- Leads 1.75 mm filament from a drive nip into a tube, and catches a new end during loading.
- Datum: the filament's line, x = 0, and the top of the outlet adaptor, y = 0; y up.
- Above: a drive shaft, 8 mm in diameter, at (4.46, 24.36), and a 10 mm roller at (−5.87, 24.36). Without filament the roller moves to (−5.34, 24.16).
- In loading, the filament arrives slanted by 2.5° and about 0.3 mm toward the roller.
- Below: a PTFE liner, 4 mm outside and 2 mm inside, reaches up to y = 14.3.
- Held in a split housing: pocket 10.2 mm wide and 2.4 mm high, centred on x = 1; above it a 6.3 mm channel to y = 4.6; a fork at y = 14.8.
- As little filament as possible may be free below the nip.
- 50,000 a year.

The guide should come as near the nip as the two rollers allow. Its nose is hollowed on both sides, 0.3 mm clear of the shaft and of the roller in its nearest position, and ends at y = 22.8.

The mouth is an oval funnel, 4.4 × 3 mm and 4 mm deep, moved 1 mm toward the roller, where slanted ends arrive. It costs some support: 2.7 mm of filament stays free on the shaft's side and 4.1 mm on the roller's.

Below the funnel a short 2 mm bore meets the liner's seat, which is 14.8 mm deep. This step keeps the mould's thin core pin short. The stem is 6.2 mm square and leaves walls of about 0.9 mm round the seat.

The 10 mm square foot stands 1 mm off centre, like its pocket, so the nose cannot be fitted the wrong way round. Acetal is slippery and moulds well along the bore.

The part in CadQuery (millimetres):

```python
"""Filament guide.

The part's z is the brief's y: up the filament's line, from the adaptor's top.
The places in the constants count from the motor shaft instead, which stands at
x = -11.1, y = 8.8 in the brief. HOB is the drive shaft and IDLER the roller; the
roller's lever swings about the motor shaft, and without filament rests on a stop.
"""

from math import cos, radians, sin
import cadquery as cq

DRAFT = 0.6
MODULE = 0.5
PINION_TEETH = 22
GEAR_TEETH = 66
CENTRES = MODULE * (PINION_TEETH + GEAR_TEETH) / 2
HOB_ANGLE = 45
HOB = (CENTRES * cos(radians(HOB_ANGLE)), CENTRES * sin(radians(HOB_ANGLE)))
HOB_D = 8
FILAMENT_D, FILAMENT_X, BORE_D, TUBE_D = 1.75, 11.1, 2, 4
TUBE_SEAT = TUBE_D + 0.1
IDLER_BEARING = (3, 5.2, 10, 4)  # 623
IDLER_D = IDLER_BEARING[2]
IDLER = (FILAMENT_X - FILAMENT_D / 2 - IDLER_D / 2, HOB[1])
LEAN = 2
BOTTOM = -20.7
NECK_H = 6
LOWER_COLLAR = 2.2
UPPER_COLLAR = 3.7
NECK_BOTTOM = BOTTOM + LOWER_COLLAR
NECK_TOP = NECK_BOTTOM + NECK_H
ADAPTOR_TOP = NECK_TOP + UPPER_COLLAR
GUIDE_W = 6.2
GUIDE_FOOT_W = 10
GUIDE_FOOT_H = 2.4
GUIDE_KEY = 1
GUIDE_TIP = 14
LINER_TOP = 6
NOSE_GAP = 0.3
FUNNEL = (4.4, 3)
FUNNEL_OFFSET = -1
FUNNEL_DEPTH = 4


def turned(point, angle):
    """The point, turned about the motor shaft."""
    x, y = point
    c, s = cos(radians(angle)), sin(radians(angle))
    return x * c - y * s, x * s + y * c


height, seat = GUIDE_TIP - ADAPTOR_TOP, LINER_TOP - ADAPTOR_TOP

# the foot stands off centre, so it fits its pocket one way only
foot = cq.Workplane("XY", origin=(GUIDE_KEY, 0, 0)).box(
    GUIDE_FOOT_W, GUIDE_FOOT_W, GUIDE_FOOT_H, centered=(True, True, False)
)
stem = (
    cq.Workplane("XY")
    .workplane(offset=GUIDE_FOOT_H)
    .rect(GUIDE_W, GUIDE_W)
    .extrude(height - GUIDE_FOOT_H, taper=DRAFT)
)

# the nose reaches up between the hob and the idler on its stop
wheels = (
    cq.Workplane("XZ", origin=(-FILAMENT_X, 0, -ADAPTOR_TOP))
    .moveTo(*turned(IDLER, -LEAN))
    .circle(IDLER_D / 2 + NOSE_GAP)
    .moveTo(*HOB)
    .circle(HOB_D / 2 + NOSE_GAP)
    .extrude(GUIDE_W, both=True)
)

tube_seat = cq.Workplane("XY").circle(TUBE_SEAT / 2 + 0.15).extrude(seat, taper=DRAFT)
bore = cq.Workplane("XY").circle(BORE_D / 2).extrude(height)

# the funnel reaches under the opened idler, to catch the filament's end
funnel = (
    cq.Workplane("XY")
    .workplane(offset=height - FUNNEL_DEPTH)
    .circle(BORE_D / 2)
    .workplane(offset=FUNNEL_DEPTH)
    .moveTo(FUNNEL_OFFSET, 0)
    .ellipse(FUNNEL[0] / 2, FUNNEL[1] / 2)
    .loft()
)

result = foot.union(stem).cut(wheels).cut(tube_seat).cut(bore).cut(funnel)
```
